- Cross arm that carries two curved sheet blades on a wind rotor's upright rod. Four per rotor, 8,000 a year.
- Rod: 40 mm tube, within 0.15, plus its coating. The arm slides on from above, and must then sit firmly and run true.
- The rod's wall is 6 mm at the two lower arms and 2 mm at the two upper ones. There it has two 6.5 mm holes for each arm's clamping screws, countersunk to 9, at 245° and 305° in the arm's own angles and at z −10.7.
- Each blade is held by M6 studs at two places, and all repeats at 180°. Places are on the blade's outside, from the axis:
  - outer edge: radius 259, angle 0°, z 0; stud heading −16°, rising 10.5°
  - inner edge: radius 69, angle 207°, z −8; heading 164°, rising 7.5°
- The arm's flat seats lie 3.4 (outer) and 5.4 (inner) behind those places, square to the studs.
- Air must pass between the blades near the rod.
- Storm, standing: 300 N sideways per arm. At 720 rpm: about 200 N per stud.
- Outdoors, for years.

Four seats at odd angles round one bore suggest a casting, and 8,000 a year pays for a permanent mould. I use A356, with the parting line cranked through hub, horns and tips so that no cores are needed. The hub has 2° of draft.

Each bar tapers from 31 × 21 mm at the hub to 25 × 16 at the tip. Even if one tip took the arm's whole 300 N, 217 mm out from the hub, the root would bear 65 N m on about 2,200 mm³, or 30 MPa. The inner studs sit on 18 mm horns on short stalks, which leave the way open for the air.

The bore is 40.6 mm, to slide over the coated tube. Two M8 screws, 60° apart on one side, press the rod into the far side. On the two lower arms they bear on the rod's thick wall, at 12 N m; on the two upper ones their tips seat in its countersunk holes, at only 4 N m, to spare the thin wall. The bore is set 0.3 mm off centre to match, so the clamped arm runs true. Seats are faced after casting and tapped 14 mm deep for the studs.

The part in FreeCAD (millimetres):

```python
"""Arm."""

import math

import FreeCAD as App
import Part
from FreeCAD import Vector


class Stud:  # its place on the blade's outside, its axis, and how deep it sits in the arm
    def __init__(self, radius, angle, z, heading, rise, saddle_t, depth):
        self.radius, self.angle, self.z = radius, angle, z
        self.heading, self.rise = heading, rise
        self.saddle_t, self.depth = saddle_t, depth


class BarSection:
    def __init__(self, x, y, wide, high):
        self.x, self.y, self.wide, self.high = x, y, wide, high


SHAFT_THREAD = 30
GLAND_THREAD = 16
ROD_D = 40
TIP_STUD = Stud(radius=259, angle=0, z=0, heading=-16, rise=10.5, saddle_t=2, depth=12.5)
HUB_STUD = Stud(radius=69, angle=207, z=-8, heading=164, rise=7.5, saddle_t=4, depth=11.5)
ARM_HUB_L, ARM_HUB_W, ARM_HUB_H, ARM_HUB_R = 84, 67, 32, 18
ARM_DRAFT, ARM_EDGE_R, ARM_BLEND = 2, 2, 3
ARM_BORE, ARM_LEAD_IN = 40.6, 1.5  # it slides freely over the coated tube at its largest
ARM_ROOT = BarSection(x=28, y=-16, wide=31, high=21)
ARM_END = BarSection(x=264, y=-10, wide=25, high=16)
TIP_BOSS_D, TIP_BOSS_L, TIP_SEAT_D, BAR_BACK = 27, 22, 24, 2.5
HORN_D, HORN_L, HORN_SEAT_D, HORN_BLEND = 18, 31, 14, 2
STALK_L, STALK_W, STALK_T = 28, 20, 13
ARM_SCREW_D = 8
ARM_SCREW_SEAT = 33
ARM_SEAT_W = 6
ARM_SEAT_R = 8
ARM_SCREW_SIDES = (245, 305)  # both on one side, so that they press the rod into the far side of the bore
ARM_GATE_SIDE, ARM_GATE_FLAT, ARM_GATE_W = 270, 32, 24  # a flat where the casting's gate is milled off
STUD_D = 6
STUD_TAP_L = 14
BLADE_T = 1.2
SADDLE_GLUE = 0.2
PITCH = {4: 0.7, 5: 0.8, 6: 1, 8: 1.25, GLAND_THREAD: 1.5, SHAFT_THREAD: 1.5}
TAP_DRILL = {4: 3.3, 5: 4.2, 6: 5, 8: 6.8}
DRILL_POINT = 0.3  # of the diameter, at 118 degrees
ORIGIN = Vector(0, 0, 0)
UP = Vector(0, 0, 1)


def polar(radius, angle, z=0):
    return Vector(radius * math.cos(math.radians(angle)), radius * math.sin(math.radians(angle)), z)


def heading(angle, rise=0):
    return polar(math.cos(math.radians(rise)), angle, math.sin(math.radians(rise)))


def facing(origin, angle, rise=0):
    """The placement at origin whose z axis has that heading and rise."""
    return App.Placement(origin, App.Rotation(heading(angle + 90), UP, heading(angle, rise), "ZXY"))


def offset(plane, distance):
    """The placement moved along its own z axis."""
    return plane * App.Placement(Vector(0, 0, distance), App.Rotation())


def stud_plane(stud):
    return facing(polar(stud.radius, stud.angle, stud.z), stud.heading, stud.rise)


def seat_plane(stud):
    return offset(stud_plane(stud), -BLADE_T - SADDLE_GLUE - stud.saddle_t)


TIP_MIDDLE = offset(seat_plane(TIP_STUD), -TIP_BOSS_L / 2).Base
HORN_MIDDLE = offset(seat_plane(HUB_STUD), -HORN_L / 2).Base
ARM_MID = HORN_MIDDLE.z  # parting line of the arm's hub, and the height of its screws
ARM_BORE_AT = polar((ARM_BORE - ROD_D) / 2, sum(ARM_SCREW_SIDES) / 2)  # off centre by its play, so that the clamped arm runs true


def joined_arcs(arcs):
    """A closed wire of the arcs, with straight lines between them."""
    edges = []
    for arc, following in zip(arcs, arcs[1:] + arcs[:1]):
        edges += [arc, Part.makeLine(arc.valueAt(arc.LastParameter), following.valueAt(following.FirstParameter))]
    return Part.Wire(edges)


def slot(wide, high):
    x = (wide - high) / 2
    return joined_arcs([
        Part.makeCircle(high / 2, Vector(x, 0, 0), UP, -90, 90),
        Part.makeCircle(high / 2, Vector(-x, 0, 0), UP, 90, 270),
    ])


def rounded_rectangle(length, width, radius, z):
    x, y = length / 2 - radius, width / 2 - radius
    return joined_arcs([
        Part.makeCircle(radius, Vector(x, y, z), UP, 0, 90),
        Part.makeCircle(radius, Vector(-x, y, z), UP, 90, 180),
        Part.makeCircle(radius, Vector(-x, -y, z), UP, 180, 270),
        Part.makeCircle(radius, Vector(x, -y, z), UP, 270, 360),
    ])


def half_section(*corners):
    """The half section of a round piece, from corners (diameter, z) or (diameter, z, radius)."""
    points = [Vector(d / 2, 0, z) for d, z, *_ in corners]
    turns = []
    for i, (d, z, *radius) in enumerate(corners):
        point = points[i]
        if not radius:
            turns.append([point])
            continue
        back = (points[i - 1] - point).normalize()
        ahead = (points[(i + 1) % len(points)] - point).normalize()
        inward = (back + ahead).normalize()
        half_angle = back.getAngle(ahead) / 2
        reach = radius[0] / math.tan(half_angle)
        middle = point + inward * (radius[0] / math.sin(half_angle) - radius[0])
        turns.append([point + back * reach, middle, point + ahead * reach])
    edges = []
    for turn, following in zip(turns, turns[1:] + turns[:1]):
        if len(turn) == 3:
            edges.append(Part.Arc(*turn).toShape())
        edges.append(Part.makeLine(turn[-1], following[0]))
    return Part.Face(Part.Wire(edges))


def core_depth(d, depth):
    return depth + 3 * PITCH[d]


def tapped_hole(d, depth):
    """A blind hole from z = 0 down, with the drill's point."""
    drill, core = TAP_DRILL[d], core_depth(d, depth)
    section = half_section((0, 0), (d, 0), (d, -depth), (drill, -depth), (drill, -core), (0, -core - DRILL_POINT * drill))
    return section.revolve(ORIGIN, UP, 360)


def stud_boss(stud, middle, d, length):
    """A level boss on the parting line, before its end is faced."""
    section = half_section((0, -length / 2), (d, 2 - length / 2, ARM_BLEND), (d, length), (0, length))
    return section.revolve(ORIGIN, UP, 360).transformed(facing(middle, stud.heading).toMatrix())


def behind_seat(stud, seat_d):
    """What is left when a boss's end is faced and chamfered square to its stud."""
    cone = Part.makeCone(seat_d / 2 + ARM_END.x, seat_d / 2, ARM_END.x, Vector(0, 0, -ARM_END.x))
    return cone.transformed(seat_plane(stud).toMatrix())


def unified(shape):
    """The shape with its split faces and split edges joined."""
    joiner = Part.ShapeUpgrade.UnifySameDomain(shape, True, True, True)
    joiner.build()
    return joiner.shape()


def blended(body, branch, radius):
    """Both fused, with a fillet along the edges where they meet."""
    fused = unified(body.fuse(branch))
    own_edges = Part.Compound([e for e in body.Edges + branch.Edges if not e.Degenerated])
    meeting = []
    for edge in fused.Edges:
        if edge.Degenerated:
            continue
        first, last = edge.FirstParameter, edge.LastParameter
        samples = [Part.Vertex(edge.valueAt(first + t * (last - first))) for t in (0.3, 0.6)]
        if any(sample.distToShape(own_edges)[0] > 1e-3 for sample in samples):
            meeting.append(edge)
    return fused.makeFillet(radius, meeting)


def arm_casting():
    """A hub with two bars that leave it off centre. Each half holds one blade at its tip and the other on a horn beside the hub."""
    sections = []
    for end, z in ((ARM_ROOT, ARM_MID), (ARM_END, TIP_MIDDLE.z)):
        sections.append(slot(end.wide, end.high).transformed(facing(Vector(end.x, end.y, z), 0).toMatrix()))
    bar = Part.makeLoft(sections, True, True)
    beyond = Part.makeBox(100, 100, 100, Vector(-50, -50, 0))
    bar = bar.cut(beyond.transformed(offset(seat_plane(TIP_STUD), -BAR_BACK).toMatrix()))
    bar = blended(bar, stud_boss(TIP_STUD, TIP_MIDDLE, TIP_BOSS_D, TIP_BOSS_L), ARM_BLEND)
    bar = unified(bar.common(behind_seat(TIP_STUD, TIP_SEAT_D)))

    # on a short stalk
    stalk_plane = offset(facing(HORN_MIDDLE, math.degrees(math.atan2(HORN_MIDDLE.y, HORN_MIDDLE.x))), -ARM_BLEND)
    stalk = Part.Face(slot(STALK_W, STALK_T)).extrude(Vector(0, 0, -STALK_L)).transformed(stalk_plane.toMatrix())
    boss = unified(stud_boss(HUB_STUD, HORN_MIDDLE, HORN_D, HORN_L).common(behind_seat(HUB_STUD, HORN_SEAT_D)))
    horn = blended(stalk, boss, HORN_BLEND)

    sections = []
    for z in (-ARM_HUB_H / 2, 0, ARM_HUB_H / 2):
        inset = abs(z) * math.tan(math.radians(ARM_DRAFT))
        sections.append(rounded_rectangle(ARM_HUB_L - 2 * inset, ARM_HUB_W - 2 * inset, ARM_HUB_R - inset, ARM_MID + z))
    arm = Part.makeLoft(sections, True, True)
    rims = [e for e in arm.Edges if abs(e.CenterOfMass.z - ARM_MID) > ARM_HUB_H / 2 - 1e-3]
    arm = arm.makeFillet(ARM_EDGE_R, rims)
    for branch, blend in ((bar, ARM_BLEND), (horn, HORN_BLEND)):
        for side in (0, 180):
            arm = blended(arm, branch.rotated(ORIGIN, UP, side), blend)
    return arm


arm = arm_casting()

# milled flats; the screws' holes start in two of them
for side, reach, width in ((ARM_GATE_SIDE, ARM_GATE_FLAT, ARM_GATE_W), *((side, ARM_SCREW_SEAT, ARM_SEAT_W) for side in ARM_SCREW_SIDES)):
    outline = rounded_rectangle(ARM_HUB_W, width + 2 * ARM_SEAT_R, ARM_SEAT_R, ARM_MID - ARM_HUB_H)
    milled = Part.Face(outline).extrude(Vector(0, 0, 2 * ARM_HUB_H))
    milled.translate(Vector(reach + ARM_HUB_W / 2, 0, 0))
    milled.rotate(ORIGIN, UP, side)
    arm = arm.cut(milled)

for stud in (TIP_STUD, HUB_STUD):
    hole = tapped_hole(STUD_D, STUD_TAP_L).transformed(seat_plane(stud).toMatrix())
    for side in (0, 180):
        arm = arm.cut(hole.rotated(ORIGIN, UP, side))

for side in ARM_SCREW_SIDES:
    arm = arm.cut(Part.makeCylinder(ARM_SCREW_D / 2, ARM_SCREW_SEAT - ROD_D / 4, polar(ARM_SCREW_SEAT, side, ARM_MID), -heading(side)))

bore_start = ARM_BORE_AT + Vector(0, 0, ARM_MID - ARM_HUB_H / 2)
lead_in_r = ARM_BORE / 2 + ARM_LEAD_IN
arm = arm.cut(Part.makeCylinder(ARM_BORE / 2, 2 * ARM_HUB_H, bore_start - Vector(0, 0, ARM_HUB_H / 2)))
arm = arm.cut(Part.makeCone(lead_in_r, 0, lead_in_r, bore_start))

result = arm
Part.show(result)
```
